At the front of each side tube of a camera frame, something must hold the tilt motor or, on the other side, a bearing housing with the same mounting face.

Use the tube's front end and axis as datum. The tube is 25 mm outside. The tilt axis crosses 30 mm ahead, square to the tube and level with it. The motor is 44 mm across and stands inboard; its face lies 0.5 mm outboard of the tube's axis and has M3 threads on a 19 mm circle, at 45°. Leads come forward inside the tube: up to two of 1.8 mm for the motor, inboard, and one that must reach the outboard side and turn in along the tilt axis.

A collar behind comes as near as 42 mm to the tube's end. The camera's hangers swing past with their outer faces 15.5 mm inboard of the tube's axis. Load is 15 N at 3 g, plus 0.29 N m of motor torque. Make one design for both sides, 200 a year.

Tube socket and motor face can come out of one 30 mm bar. I turn and bore the sleeve from 6061 aluminium, then mill the solid end down to a tongue.

The sleeve takes 37 mm of tube in a 25.1 mm bore, bonded. Its 15 mm radius leaves 0.5 mm to the passing hangers, so it cannot grow. A 4 mm floor stops the tube and ends 4 mm before the motor's rim.

The tongue is 5 mm thick and 26 mm wide, rounded about the tilt axis, with its inboard face where the motor sits. It has four 3.3 mm screw holes and an 8 mm hole for the lead. At its root, 15 N × 26 mm plus the motor's 290 N mm, on 5 × 26 mm standing on edge, gives 1.2 MPa; it is there for stiffness.

Two 5 mm ways pierce the floor, one on each side of the tongue, and sort the leads. Two shallow grooves ring the sleeve.

CAD program (CadQuery, mm):

```python
"""Tilt bracket. About the side tube's axis, which is y; +x is outboard. +y is forward, and the tube's front end lies at y = 1."""

import cadquery as cq

M3_CLEAR = 3.3
EDGE = 0.4  # lead-in of bores and shafts
TUBE_D = 25
SOCKET_PLAY = 0.1
SLEEVE_D = 30
SOCKET_BORE = TUBE_D + SOCKET_PLAY
DRIVE_BORE = 8
DRIVE_BASE_PCD = 19
SIDE_Y = (-131, 1)
TILT_Y = 31
KNUCKLE_Y, KNUCKLE_GROOVES, KNUCKLE_GROOVE = (-36, 5), (-16, -8), (28.4, 3)  # sleeve of the tilt bracket
TONGUE_X, TONGUE_T, TONGUE_H, KNUCKLE_WAYS_X, KNUCKLE_WAY = 0.5, 5, 26, (-2.2, 8.7), 5


def rod_y(diameter, y0, y1, x=0, z=0):
    return cq.Workplane("XZ", origin=(x, y0, z)).circle(diameter / 2).extrude(y0 - y1)


def tongue():
    """The tilt bracket's tongue, with its drive bore and bolt circle."""
    return (
        cq.Workplane("YZ", origin=(TONGUE_X, 0, 0))
        .moveTo(KNUCKLE_Y[1], -TONGUE_H / 2)
        .lineTo(TILT_Y, -TONGUE_H / 2)
        .threePointArc((TILT_Y + TONGUE_H / 2, 0), (TILT_Y, TONGUE_H / 2))
        .lineTo(KNUCKLE_Y[1], TONGUE_H / 2)
        .close()
        .extrude(TONGUE_T)
        .faces(">X")
        .workplane(origin=(0, TILT_Y, 0))
        .hole(DRIVE_BORE)
        .polarArray(DRIVE_BASE_PCD / 2, 45, 360, 4)
        .hole(M3_CLEAR)
    )


bracket = (
    rod_y(SLEEVE_D, *KNUCKLE_Y)
    .cut(rod_y(SOCKET_BORE, KNUCKLE_Y[0], SIDE_Y[1]))
    .faces("<Y")
    .edges()
    .chamfer(EDGE)
)
for y in KNUCKLE_GROOVES:
    groove = (
        cq.Workplane("XZ", origin=(0, y, 0))
        .circle(SLEEVE_D)
        .circle(KNUCKLE_GROOVE[0] / 2)
        .extrude(KNUCKLE_GROOVE[1] / 2, both=True)
    )
    bracket = bracket.cut(groove)
bracket = bracket.union(tongue())
for x in KNUCKLE_WAYS_X:  # inboard to the motor, outboard to the tilt axis
    bracket = bracket.cut(rod_y(KNUCKLE_WAY, SIDE_Y[1], KNUCKLE_Y[1], x))

result = bracket
```
